The flight computer of a spray drone needs the lower half of its case. It floats on four soft mounts in a nose that gets wet, and the closed case must meet IP66.

Datum: the mounts' top faces, centred between them; z is up. The mounts yield 1 mm for every 0.3 N each, and have M3 studs at (±66, ±16). The circuit board, 112 x 64 mm, lies with its underside at z = 10 and is held by M3 screws at (±52, ±28), which also hold the cover. The cover's lower edge is a flange 123 x 75 mm outside and 115 x 67 inside, at z = 5. A 3 mm foam gasket under it should be squeezed by a third.

Fixed posts, 12 mm in diameter, stand at (±75, ±33), and the wall of a fixed tray runs along the case at y = 43. The case must never touch either. A 10 mm breather membrane needs a 3 mm hole at (-44, 0). The whole computer weighs 0.23 kg. Make 20,000 a year.

The gasket ends up 2 mm thick under a flange at z = 5, so the plate's top must lie at z = 3. That makes a 3 mm plate, die-cast in A380 so that bosses and rim come with it.

The plate is 124 x 76 mm under the flange. Only its middle reaches out to 144 mm, to take the mounts' studs in 3.4 mm holes. These ears end 22 mm from the centre line, which leaves about 6 mm to the fixed posts. The plate's long edge at y = 38 leaves 5 mm to the tray, and that is the room the case has to move. It isn't enough: 3 g sideways is 6.8 N, and on four mounts of 0.3 N/mm, which are no stiffer sideways, the case slides at least 6.8 / 1.2 = 5.6 mm and strikes the tray. The mounts must be changed for equally soft ones with built-in stops at 2 mm every way. Even if the case also tips between them, the plate's edge then moves only 2 + 3 x 4/32 = 2.4 mm. The plate stays as it is.

Four 7.4 mm bosses carry the board at z = 10. Their M3 threads are blind, so no water climbs through them. A rim 2.5 mm wide and 5 mm high stiffens the plate and centres both gasket and cover. The breather's hole is drilled through the floor. Loads are slight: 0.23 kg at 3 g is 7 N.

CAD program (FreeCAD, mm):

```python
"""Computer base. Its rim stiffens it and centres the gasket and the cover; the threads are blind."""

import math
import FreeCAD as App
import Part
from FreeCAD import Vector

COMPUTER_FEET = [(x, y) for x in (-66, 66) for y in (-16, 16)]
COMPUTER_SCREWS = [(x, y) for x in (-52, 52) for y in (-28, 28)]


def tan(angle):
    return math.tan(math.radians(angle))


def both(points):
    """A half outline with its mirror image about the sketch's y axis."""
    return [*points, *[(-x, y) for x, y in reversed(points) if x]]


def outline(points, radius, z, inset=0):
    """A counterclockwise polygon with round corners, at height z and moved inwards by the inset."""
    corners = []
    for last, p, following in zip(points[-1:] + points, points, points[1:] + points[:1]):
        at = Vector(*p, z)
        back, on = ((Vector(*q, z) - at).normalize() for q in (last, following))
        half = back.getAngle(on) / 2
        lead = radius / math.tan(half)
        centre = at + (back + on).normalize() * (radius / math.sin(half))
        start = at + back * lead + Vector(back.y, -back.x, 0) * inset
        end = at + on * lead + Vector(-on.y, on.x, 0) * inset
        middle = centre + (at - centre).normalize() * (start - centre).Length
        corners.append((start, middle, end))
    edges = []
    for (start, middle, end), following in zip(corners, corners[1:] + corners[:1]):
        edges.append(Part.Arc(start, middle, end).toShape())
        edges.append(Part.LineSegment(end, following[0]).toShape())
    return Part.Wire(edges)


def rect(x0, x1, y0, y1):
    return [(x0, y0), (x1, y0), (x1, y1), (x0, y1)]


def discs(d, places, z0, z1, draft=1.0):
    """Round posts from height z0 to z1, narrowing by the draft angle."""
    top = d / 2 - (z1 - z0) * tan(draft)
    return [Part.makeCone(d / 2, top, z1 - z0, Vector(x, y, z0)) for x, y in places]


def pad(points, radius, z0, z1, draft=1.0):
    """Draws the outline from height z0 to z1, narrowing by the draft angle."""
    inset = (z1 - z0) * tan(draft)
    return Part.makeLoft([outline(points, radius, z0), outline(points, radius, z1, inset)], True, True)


PITCH = {3: 0.5, 4: 0.7, 5: 0.8, 6: 1.0, 8: 1.25, 12: 1.75}


def drilled(at, along, d, depth, **more):
    return dict(at=Vector(*at), along=Vector(*along).normalize(), d=d, depth=depth, **more)


def tapped(at, along, size, length):
    return drilled(at, along, size - PITCH[size], length + 3 * PITCH[size], tap=size, tap_depth=length)


def drill(part, plan):
    """Cuts a list of drilled and tapped holes."""
    cutters = []
    for h in plan:
        r, at, along = h["d"] / 2, h["at"], h["along"]
        cutters.append(Part.makeCylinder(r, h["depth"] + 1, at - along, along))
        cutters.append(Part.makeCone(r, 0, r / tan(59), at + along * h["depth"], along))
        if "tap" in h:
            cutters.append(Part.makeCylinder(h["tap"] / 2, h["tap_depth"] + 1, at - along, along))
    return part.cut(cutters)


VENT_HOLE = 3
COMPUTER_BOARD = (112, 64)
COMPUTER_BASE_T = 3
COMPUTER_SEAT = 10
COMPUTER_THREADS = [tapped((x, y, COMPUTER_SEAT), (0, 0, -1), 3, 6) for x, y in COMPUTER_SCREWS]
COMPUTER_MOUNTS = [drilled((x, y, COMPUTER_BASE_T), (0, 0, -1), 3.4, 5) for x, y in COMPUTER_FEET]
COMPUTER_VENT = [drilled((-44, 0, 0), (0, 0, 1), VENT_HOLE, 5)]


def round_board(margin):
    """The board's outline with a margin, and its corner radius."""
    x, y = (size / 2 + margin for size in COMPUTER_BOARD)
    return rect(-x, x, -y, y), max(margin + 1.5, 1)


machined = True

base = pad(both([(62, -38), (62, -23), (72, -22), (72, 22), (62, 23), (62, 38)]), 3, 0, COMPUTER_BASE_T, 2)
# The rim narrows on both sides, so its opening widens upwards
rim = pad(*round_board(1.3), COMPUTER_BASE_T, COMPUTER_SEAT - 2, 2).cut(
    pad(*round_board(-1.2), COMPUTER_BASE_T, COMPUTER_SEAT - 2, -2)
)
posts = discs(7.4, COMPUTER_SCREWS, 2, COMPUTER_SEAT, 2)
p = base.fuse(rim).removeSplitter().fuse(posts).removeSplitter()
if machined:
    p = drill(p, COMPUTER_THREADS + COMPUTER_MOUNTS + COMPUTER_VENT)

result = p.removeSplitter()
Part.show(result)
```
